Chips settle on the flat floor of a gear machine's oil tray. We want to wash them toward the chute with cutting oil from a pipe along the end wall.

The tray's flat part is 1200 mm wide; measure from its middle. An opening for the machine's ways takes up the middle 1040 mm farther on, so most oil is wanted along the two strips beside it. The pipe's axis lies 54 mm above the tray and 40 mm from the wall. Two lugs, 400 mm to either side, hold it; their holes are cut to suit and welded.

Oil arrives by hose at the rear end, through a G1/2 male fitting. The other end takes a G1/2 plug, for cleaning. Flow is about 25 l/min at less than 1 bar. The oil carries some fine chips. 30 a year.

Both ends need a G1/2 thread, and that decides the tube. A 19 mm bore is just the core hole for it, and 25.4 mm outside leaves 2.2 mm of wall behind the thread. So S235 tube is sawn to 1300 mm, drilled and tapped, with no end pieces to weld on.

Six jets of 5 mm have 118 mm² together, so 25 l/min leaves at 3.5 m/s. The bore has 284 mm², 2.4 times as much, which keeps the far jets nearly as strong as the near ones. Fine chips pass 5 mm holes.

Four jets, at 520 and 580 mm to either side, wash the strips beside the opening. Two more at 330 mm clear the floor in front of it. All point 12 degrees down, so the oil lands within 250 mm of the pipe and runs on along the tray. The pipe is powder-coated after it is welded to its lugs.

The model, in CadQuery:

```python
"""Flush pipe. The origin is the middle of its axis; z runs along it to the rear, y points up and x away from the end wall."""

import cadquery as cq

G12_D, G12_DEPTH = 20.96, 18
FLUSH_PIPE = (19, 25.4, 1300)
FLUSH_DIP = 12
FLUSH_JET_D, FLUSH_JET_DEPTH = 5, 8
FLUSH_JETS = [(0, z) for half in (330, 520, 580) for z in (-half, half)]

bore, outside, length = FLUSH_PIPE

jets = (
    cq.Workplane("YZ", origin=(outside / 2, 0, 0))
    .pushPoints(FLUSH_JETS)
    .circle(FLUSH_JET_D / 2)
    .extrude(-FLUSH_JET_DEPTH)
    .rotate((0, 0, 0), (0, 0, 1), -FLUSH_DIP)
)

pipe = (
    cq.Workplane("XY", origin=(0, 0, -length / 2))
    .circle(outside / 2)
    .circle(bore / 2)
    .extrude(length)
    .faces(">Z").workplane(origin=(0, 0, 0)).hole(G12_D, G12_DEPTH)
    .faces("<Z").workplane(origin=(0, 0, 0)).hole(G12_D, G12_DEPTH)
    .cut(jets)
)

result = pipe
```
